A throw-away syringe filter needs its upstream half, which takes the syringe and seals the membrane. Heights are measured up from the outlet half's flat land.

- On the land lie a 13 × 0.12 mm membrane, then an 11.6 × 0.3 mm glass fibre prefilter. Centre both; keep 11 mm open.
- Seal the membrane alone on the land, which ends at 12.95 mm diameter, under 450 N.
- Grip the outlet half's plug: 13.3 mm (+0.06/−0.045), from −0.3 to −1.0 mm.
- A polypropylene rim, top at 2.6 mm, is moulded over the edge and fuses to it. Its steel shuts on a flat face at 1.8 mm, 8 to 11 mm in diameter.
- ISO 80369-7 female lock: socket 4.198 to 4.298 mm at 0.75 mm depth, 6% taper, 7.5 mm deep; lugs 7.73 to 7.83 mm across, right-hand, two-start, lead 5 mm; hub 6.73 mm at most, 5.5 mm clear above the rim; 35 N pull.
- 5.2 bar, 50 °C; 121 °C unloaded.
- Yearly need: 5 million.

Sealing the membrane alone leaves a narrow ring between the prefilter's edge and the membrane's. A bead 12.2 mm in diameter stands there, and its inner flank centres the prefilter. Its crest is drawn 0.01 mm above the land. I estimate that it gives 0.03 mm under the closing force, leaving a crushed track of 0.04 mm.

The skirt's bore, 13.2 mm, centres the membrane and grips the plug. It ends at −0.8 mm, short of the plug's foot.

Eight spokes, 0.15 mm high, hold the prefilter off the roof so that liquid spreads.

The collar's 5.5 mm above the rim puts the mouth at 8.1 mm or higher. I set it at 8.15 mm, and the socket is then 7.58 mm deep. Two lugs, 3.1 by 1.14 mm at the hub, carry 35 N at 5 MPa in shear.

Polypropylene fuses with the rim and bears 121 °C. It is injection moulded, with two slides to free the lugs.

CAD program (CadQuery, mm):

```python
"""Inlet half, built about its axis Z, socket up. z = 0 lies 0.25 mm above the outlet half's land."""

from math import radians, tan
import cadquery as cq

MEMBRANE_D = 13
MEMBRANE_T = 0.12
PREFILTER_T = 0.3
OPEN_D = 11
BEAD_D, BEAD_W, BEAD_R = 12.2, 0.4, 0.1
TRACK_T, SQUEEZE = 0.04, 0.03
PINCH = 0.1  # the inlet's land stands this far into the prefilter's edge
INLET_FACE_Z = 1.55
OUTLET_LAND_Z = -0.25
SKIRT_D, SKIRT_LAP, HALF_R = 14.6, 0.8, 0.3
SEAT_D = MEMBRANE_D + 0.2  # the skirt's bore centres the membrane and grips the plug, so it has no draft
SKIRT_Z = OUTLET_LAND_Z - SKIRT_LAP
BEAD_Z, INLET_LAND_Z = OUTLET_LAND_Z + TRACK_T - SQUEEZE, OUTLET_LAND_Z + MEMBRANE_T + PREFILTER_T - PINCH
DRAFT, RIB_DRAFT, CORNER_R = 2, 10, 0.15
LUER_TAPER = 0.06  # ISO 80369-7, on the diameter
MOUTH_Z, MOUTH_D, HUB_D, HUB_BLEND, EDGE_R = 7.9, 4.29, 6.4, 0.4, 0.15
LUG_D, LUG_W, LUG_T, LUG_DEPTH = 7.78, 3.1, 0.5, 0.9  # span, width, crest, its middle below the mouth
LUG_LEAD, LUG_FLANK, LUG_RAMP = 5, 25, 20
RECESS, SPOKES, SPOKE_W, SPOKE_L = 0.25, 8, 0.5, 2.8
ROOF_Z = INLET_LAND_Z + RECESS


def slope(height, angle=DRAFT):
    return height * tan(radians(angle))


def luer_lug():
    """A short piece of a right-hand, two-start thread, with ramped ends."""
    root, crest, span = HUB_D / 2 - 0.2, LUG_D / 2, 90
    rise, base = LUG_LEAD * span / 360, LUG_T + 2 * slope(crest - root, LUG_FLANK)
    z = MOUTH_Z - LUG_DEPTH - rise / 2
    points = [(root, z - base / 2), (crest, z - LUG_T / 2), (crest, z + LUG_T / 2), (root, z + base / 2)]
    section = cq.Sketch().polygon([*points, points[0]]).vertices(">X").fillet(EDGE_R)
    helix = cq.Wire.makeHelix(LUG_LEAD, rise, crest, cq.Vector(0, 0, z))
    thread = (
        cq.Workplane("XZ")
        .placeSketch(section)
        .sweep(helix, isFrenet=True)
        .rotate((0, 0, 0), (0, 0, 1), -span / 2)
    )
    wide, narrow = LUG_W / 2 + slope(1, LUG_RAMP), LUG_W / 2 - slope(1, LUG_RAMP)
    ramps = (
        cq.Workplane("XY", origin=(HUB_D / 2, 0, MOUTH_Z - 2))
        .polyline([(-1, -wide), (1, -narrow), (1, narrow), (-1, wide)])
        .close()
        .extrude(2)
    )
    return thread.intersect(ramps)


def bead():
    # It seals on the membrane, and its inner flank centres the prefilter
    middle, top = BEAD_D / 2, BEAD_W / 2
    tip = top - slope(INLET_LAND_Z - BEAD_Z, RIB_DRAFT)
    points = [
        (middle - tip, BEAD_Z),
        (middle + tip, BEAD_Z),
        (middle + top, INLET_LAND_Z),
        (middle - top, INLET_LAND_Z),
    ]
    section = cq.Sketch().polygon([*points, points[0]]).vertices("<Y").fillet(BEAD_R)
    return cq.Workplane("XZ").placeSketch(section).revolve(360, (0, 0, 0), (0, 1, 0))


throat = (MOUTH_D - LUER_TAPER * (MOUTH_Z - ROOF_Z)) / 2
recess = (OPEN_D / 2 - slope(RECESS, RIB_DRAFT), ROOF_Z)
seat = [(SEAT_D / 2, INLET_LAND_Z), (SEAT_D / 2, SKIRT_Z)]
end = (SKIRT_D / 2 - slope(INLET_FACE_Z - SKIRT_Z), SKIRT_Z)
edge, root, mouth = (SKIRT_D / 2, INLET_FACE_Z), (HUB_D / 2, INLET_FACE_Z), (MOUTH_D / 2, MOUTH_Z)

# Recess, land, skirt, disc, hub and socket
start = (throat, ROOF_Z)
section = cq.Sketch().polygon(
    [start, recess, (OPEN_D / 2, INLET_LAND_Z), *seat, end, edge, root, (HUB_D / 2, MOUTH_Z), mouth, start]
)
for (x, y), radius in [
    (recess, CORNER_R),
    (seat[0], BEAD_R),
    (seat[1], BEAD_R),
    (edge, HALF_R),
    (root, HUB_BLEND),
    (mouth, EDGE_R),
]:
    section = section.reset().vertices(cq.selectors.NearestToPointSelector((x, y, 0))).fillet(radius)
section = section.reset()
half = cq.Workplane("XZ").placeSketch(section).revolve(360, (0, 0, 0), (0, 1, 0)).union(bead())

# Spokes keep the prefilter off the roof
spokes = (
    cq.Workplane("YX", origin=(0, 0, ROOF_Z))
    .polarArray((throat + OPEN_D / 2) / 2, 0, 360, SPOKES)
    .slot2D(SPOKE_L, SPOKE_W)
    .extrude(RECESS - PINCH, taper=RIB_DRAFT)
)
half = half.union(spokes)

lug = luer_lug()
half = half.union(lug).union(lug.rotate((0, 0, 0), (0, 0, 1), 180))

result = half
```
